Each rotor of a chocolate spinning machine slides onto the end of a shaft, and this part holds it there. The rotor's centre ends in a flat face of 75 mm diameter with eight M5 threads on a 54 mm circle. The shaft ends about 1 mm behind that face and has an M10 thread; a pack of shim rings, 17 x 24 mm, lies on it and sets the play of the bevel gears inside. An M10 bolt with a 42 mm washer draws everything together from outside. If an arm jams, the gears push the rotor off with about 430 N. Fitters must be able to change the shims without taking off the rotor. It faces the loader and is wiped daily; 40 a year.

The rotor's depth on the shaft has to be set by the shims alone, so this is a plain flat disc: it is screwed to the rotor, and the bolt presses it on the shims. With the bolt and eight screws out, it comes off and the shims are open.

I laser cut it from 4.76 mm S235 and drill it. Steel suits the bolt's pressure on the narrow shim ring, and the 430 N of gear thrust goes from the rotor's face through the disc to the washer and the M10 bolt, which carries it alone: about 7.4 MPa on its 58 mm² of thread. The eight screws take none of it; they keep the rotor from sliding inward. A diameter of 74 mm covers the rotor's face almost to its edge and leaves 7 mm of metal outside the screw holes. The M5 heads clear the 42 mm washer by 1.7 mm. The holes are 5.5 mm, and 11 mm for the bolt. Nickel plating keeps the steel from rusting under a damp cloth.

The model, in CadQuery:

```python
"""End cap. Holds the hub to the shaft's end; the shims under it set the bevel meshes, and are changed from outside."""

import cadquery as cq

CLEARANCE = {4: 4.5, 5: 5.5, 6: 6.6, 8: 9.0, 10: 11.0, 12: 14.0, 16: 16.5, 22: 22.5}
CAP_D = 74
CAP_T = 4.76
CAP_PCD = 54
CAP_SCREWS = 8

result = (
    cq.Workplane("XY")
    .circle(CAP_D / 2)
    .circle(CLEARANCE[10] / 2)
    .extrude(CAP_T)
    .faces(">Z")
    .workplane(origin=(0, 0, CAP_T))
    .polarArray(CAP_PCD / 2, 180 / CAP_SCREWS, 360, CAP_SCREWS)
    .hole(CLEARANCE[5])
)
```
